- Drives a robot's last wrist axis from a motor in the elbow, through a hollow shaft that turns independently.
- Speed 4,200 rpm, torque up to 1.3 Nm, both ways.
- Datum: the shaft's rear end.
- Rear bearing 12 × 21 × 5 at 1 to 6 mm; it floats. Front bearing 10 × 19 × 5 at 619 to 624 mm; it locates the shaft.
- Spur gear, bore 12 mm, at 7 to 22 mm. Mitre gear, bore 12 mm, with its hub's face at 563 mm. Both have keyways for 4 × 4 × 10 keys.
- Hollow shaft: bore 16 mm, from 23 to 562 mm. In it are a lip seal for a 14 mm shaft at 23 to 26 mm, and a plain bush of 14.06 mm at 304 to 324 mm.
- Make 150 a year.

Whirling matters more than strength. A 14 mm steel shaft on bearings 618 mm apart has its first critical speed near 4,470 rpm, too close to 4,200. With the bush at mid-length the spans halve and the critical speed rises about fourfold. So the shaft keeps 14 mm, ground, from 22 to 563 mm, and runs in the bush all its life.

Torque is easy: 1.3 Nm gives 4 MPa in the 12 mm ends and twists the shaft by 0.14° between the gears.

It is drawn C45 bar, 627 mm long, with its ends turned, then ground all along. The ends step down to 12.005 mm for gears and rear bearing, and to 10.005 mm for the front bearing. The shoulders at 22 and 563 mm locate the gears. A 9.6 mm groove takes a circlip in front of the front bearing. The keyways are 2.4 mm deep. The seal's land is induction hardened from 22.5 to 34 mm.

CAD program (FreeCAD, mm):

```python
"""Inner shaft, along z. Its rear end, the datum, lies at z = 86, and its front end at z = 713."""

import FreeCAD as App
import Part
from FreeCAD import Vector

PRESS = 0.01

# width, height, depth in the hub, length
KEYS = {12: (4, 4, 1.8, 10), 16: (5, 5, 2.3, 20), 22: (6, 6, 2.8, 30), 25: (8, 5, 2, 14)}  # DIN 6885 by shaft; the hollow 25 has the low form of part 3
CIRCLIPS = {10: (9.6, 1.1, 1, 13), 25: (23.9, 1.3, 1.2, 30), 100: (103.5, 3.15, 3, 87)}  # DIN 471 and 472 by shaft or bore: the groove's diameter and width, the ring's thickness and the diameter of its free edge
INNER_SHAFT = ((12 + PRESS / 2, 86, 108), (14, 108, 649), (12 + PRESS / 2, 649, 705), (10 + PRESS / 2, 705, 713))
INNER_KEYS = (100.5, 656)
FRONT_BEARING_X = INNER_SHAFT[-1][1]


def turned(profile, lead=0):
    """Revolves (diameter, height) points about z; lead chamfers the outside corners."""
    points = [Vector(d / 2, 0, h) for d, h in profile]
    triples = list(zip(points[-1:] + points, points, points[1:] + points[:1]))
    way = sum(p.cross(q).y for _, p, q in triples)
    outline = []
    for a, p, b in triples:
        square = abs((p - a).dot(b - p)) < 1e-6 and (p - a).cross(b - p).y * way > 0
        if lead and square and p.x > 0 and min((a - p).Length, (b - p).Length) > 2 * lead:
            outline += [p + (a - p).normalize() * lead, p + (b - p).normalize() * lead]
        else:
            outline.append(p)
    half = Part.Face(Part.makePolygon(outline + outline[:1]))
    return half.revolve(Vector(0, 0, 0), Vector(0, 0, 1), 360)


def stepped(bore, *steps):
    """The profile of a round piece: a bore, and (diameter, from, to) for each step outside."""
    return [(bore, steps[0][1]), *(p for d, a, b in steps for p in ((d, a), (d, b))), (bore, steps[-1][2])]


def key_seat(shaft, at):
    """Where a key lies in a shaft along z: the middle of the keyway's floor."""
    _, height, depth, _ = KEYS[shaft]
    return Vector(shaft / 2 + depth - 0.2 - height, 0, at)


def keyway(shaft, at):
    width, _, _, length = KEYS[shaft]
    seat = key_seat(shaft, at)
    r = width / 2
    s = length / 2 - r
    a = seat + Vector(0, -r, -s)
    b = seat + Vector(0, -r, s)
    c = seat + Vector(0, r, s)
    d = seat + Vector(0, r, -s)
    slot = Part.Wire([
        Part.LineSegment(a, b).toShape(),
        Part.Arc(b, seat + Vector(0, 0, length / 2), c).toShape(),
        Part.LineSegment(c, d).toShape(),
        Part.Arc(d, seat + Vector(0, 0, -length / 2), a).toShape(),
    ])
    return Part.Face(slot).extrude(Vector(shaft, 0, 0))


def circlip_groove(size, wall, way):
    """From the wall that takes the ring's thrust, along z that way."""
    groove, width, _, free = CIRCLIPS[size]
    return turned(stepped(min(groove, free), (max(groove, free), *sorted((wall, wall + way * width)))))


INNER_GROOVE = (10, FRONT_BEARING_X + 5 + CIRCLIPS[10][2], -1)

shaft = turned(stepped(0, *INNER_SHAFT), lead=0.3)
shaft = shaft.cut(circlip_groove(*INNER_GROOVE))
for at in INNER_KEYS:
    shaft = shaft.cut(keyway(12, at))

result = shaft
Part.show(result)
```
